This lever turns the second throttle shaft of a carburettor. Datum: shaft axis and shoulder, seen from outside, throttle shut, angles anticlockwise from the right.

- Shaft end: M5, 8.7 mm long, with one flat 1.7 mm from the axis, facing 260°. A lock nut clamps the lever against the shoulder.
- A 4 mm pin at 9 mm radius, 285°, takes a pull rod whose line is 8.5 mm outside the shoulder. It pulls up to 25 N and turns the lever 80° clockwise.
- Shut stop: a level M4 screw from the left, its tip at x = 0, 8.5 mm above the axis, 1.4 mm inside the shoulder.
- A nose of 3 mm radius, centred at (10.0, 5.8), 0.9 to 2.9 mm inside the shoulder, presses the lever onto that screw with about 14 N.
- Open stop: a 4.9 mm cast boss at (-11.0, 2.3), level with the lever.
- A 14 mm clip lies 3 to 4 mm inside the shoulder.
- Under the bonnet, with road salt; 30,000 a year.

Rod and open stop work outside the shoulder, but the stop screw and the nose work inside it. One bent tab bridges the two planes, so the lever is a single pressing of 2 mm steel DC01, zinc plated.

The tab is 7.5 mm wide and stands 7.5 to 9.5 mm above the axis. The screw meets one edge. The nose bears on the lower corner of the other, at 35° to the screw, so about 80% of its force passes straight through the tab. Its underside clears the 14 mm clip by 0.5 mm.

The crank is 8.4 mm wide. Its flank, 4.2 mm from the centreline, lands on the cast boss after 80°, so the open stop needs no extra feature. The rod pulls 7.5 mm from the middle of the sheet; 25 N bends it with 190 N mm, about 65 MPa across the pin hole, which mild steel carries easily.

A D-shaped hole sets the lever's angle. With 0.05 mm at the flat and 0.08 mm round the thread, it alone would let the lever rock about 4° either way, so the nut must be tight: clamped against the shoulder, the lever has no lost motion. The rod's 225 N mm needs only about 0.5 kN of clamping, which an M5 nut gives several times over.

CAD program (CadQuery, mm):

```python
"""Secondary lever."""

from math import cos, radians, sin, sqrt
import cadquery as cq


def polar(r, angle, about=(0, 0)):
    return about[0] + r * cos(radians(angle)), about[1] + r * sin(radians(angle))


BOSS_X = 35
SHUT = 10
SWING = 80
SHEET = 2
LEVER_X = 39
STUD_D = 5
STUD_FLAT = 1.7
CRANK_R = 9
CRANK_EYE = 4.2
HOLD_U = 7.5
HOLD_V = 7.5
TILT = 25
CRANK_ANGLE = 270 - TILT + SWING / 2
CRANK = polar(CRANK_R, CRANK_ANGLE)
BEND_R = 1


def d_hole(angle, d, flat, depth):
    """The hole for a shaft with a flat that looks along the angle."""
    r, x = d / 2 + 0.03, flat + 0.05
    y = sqrt(r**2 - x**2)
    return (
        cq.Workplane("XY")
        .transformed(rotate=(0, 0, angle))
        .moveTo(x, -y)
        .lineTo(x, y)
        .threePointArc((-r, 0), (x, -y))
        .close()
        .extrude(depth)
    )


FLAT_ANGLE = 270 - SHUT  # the way that the shaft's flat looks

edge = HOLD_V - 1
tab_end = -BEND_R - (LEVER_X - 1.2 - BOSS_X)
bend_axis = (edge, -BEND_R)

lever = cq.Workplane("XY").circle(6.2).extrude(SHEET)
crank = (
    cq.Workplane("XY")
    .center(CRANK[0] / 2, CRANK[1] / 2)
    .slot2D(CRANK_R + 2 * CRANK_EYE, 2 * CRANK_EYE, CRANK_ANGLE)
    .extrude(SHEET)
)
# the sheet that runs out to the edge and bends down into the tab
tab = (
    cq.Workplane("YZ")
    .moveTo(0, 0)
    .lineTo(edge, 0)
    .threePointArc(polar(BEND_R, 45, bend_axis), (edge + BEND_R, -BEND_R))
    .lineTo(edge + BEND_R, tab_end)
    .lineTo(edge + BEND_R + SHEET, tab_end)
    .lineTo(edge + BEND_R + SHEET, -BEND_R)
    .threePointArc(polar(BEND_R + SHEET, 45, bend_axis), (edge, SHEET))
    .lineTo(0, SHEET)
    .close()
    .extrude(HOLD_U)
)

result = (
    lever.union(crank)
    .union(tab)
    .cut(d_hole(FLAT_ANGLE, STUD_D + 0.1, STUD_FLAT, SHEET))
    .cut(cq.Workplane("XY").moveTo(*CRANK).circle(2.03).extrude(SHEET))
)
```
